- Closes a live brass brush tube at the back of a spindle, and clamps the brush's contact disc inside it. It is removed by hand tool at each brush change.
- Datum: the tube's mouth; depths run inward.
- Tube: M6 thread 7 mm deep, then a 5 mm bore to a ledge at 8.5 mm.
- Contact disc: 4.8 mm across, its outer face at 8 mm when seated.
- The tube sits in an 8 mm hole that runs 2.5 mm outward beyond its mouth. Behind that the space is open.
- The outside must be insulating; the circuit carries 5 V.
- Spring force behind the disc: 0.7 N.
- Each spindle takes two: 600 yearly.

A finger or a wet tool may touch this piece, so it is insulating right through: phenolic rod, turned and threaded.

It must press on the disc and on nothing else. The shank is therefore 9.5 mm long: when its tip meets the disc 8 mm down, the head is still 1.5 mm short of the tube's mouth. The tip is 4.8 mm across for its last 1.5 mm and passes through the unthreaded bore.

The M6 thread engages over about 6.5 mm, ample in a soft material against a light spring and a hand-tight clamp. A relief of 4.6 mm diameter under the head lets the threading tool run out.

The head is 7.9 mm across and fills the 8 mm hole, covering the brass. It is 4.5 mm high and stands 3.5 mm out, where it can be gripped. A slot 1 mm wide and 1 mm deep takes a screwdriver.

CAD program (CadQuery, mm):

```python
"""Brush cap, along y. The origin is on the underside of the head, 1.5 mm outside the tube's mouth when seated; +y points outward."""

import cadquery as cq

EDGE = 0.3
THREADS = {"M6": (6, 1, 5)}  # major diameter, pitch, tap drill
TUBE_D = 8
TUBE_THREAD_L = 7
TUBE_SEAT_DEPTH = 8.5
BRUSH_DISC_D = 4.8
BRUSH_CAP_L, BRUSH_CAP_HEAD_L, BRUSH_CAP_SLOT, BRUSH_CAP_RELIEF = 9.5, 4.5, (1, 1), (1.5, 4.6)

BRUSH_CAP_TIP_L = TUBE_SEAT_DEPTH - TUBE_THREAD_L

tip_r = BRUSH_DISC_D / 2
thread_r = THREADS["M6"][0] / 2
head_r = (TUBE_D - 0.1) / 2
relief_l, relief_r = BRUSH_CAP_RELIEF[0], BRUSH_CAP_RELIEF[1] / 2
tip_end = BRUSH_CAP_TIP_L - BRUSH_CAP_L

# half section: tip, thread, relief groove and head, with a chamfer on every outer corner
BRUSH_CAP_OUTSIDE = [
    (0, -BRUSH_CAP_L),
    (tip_r - EDGE, -BRUSH_CAP_L),
    (tip_r, -BRUSH_CAP_L + EDGE),
    (tip_r, tip_end),
    (thread_r - EDGE, tip_end),
    (thread_r, tip_end + EDGE),
    (thread_r, -relief_l),
    (relief_r, -relief_l),
    (relief_r, 0),
    (head_r - EDGE, 0),
    (head_r, EDGE),
    (head_r, BRUSH_CAP_HEAD_L - EDGE),
    (head_r - EDGE, BRUSH_CAP_HEAD_L),
    (0, BRUSH_CAP_HEAD_L),
]

cap = cq.Workplane("XY").polyline(BRUSH_CAP_OUTSIDE).close().revolve(360, (0, 0, 0), (0, 1, 0))

# screwdriver slot across the head
slot = (
    cq.Workplane("XY")
    .box(2 * TUBE_D, 2 * BRUSH_CAP_SLOT[1], BRUSH_CAP_SLOT[0])
    .translate((0, BRUSH_CAP_HEAD_L, 0))
)

result = cap.cut(slot)
```
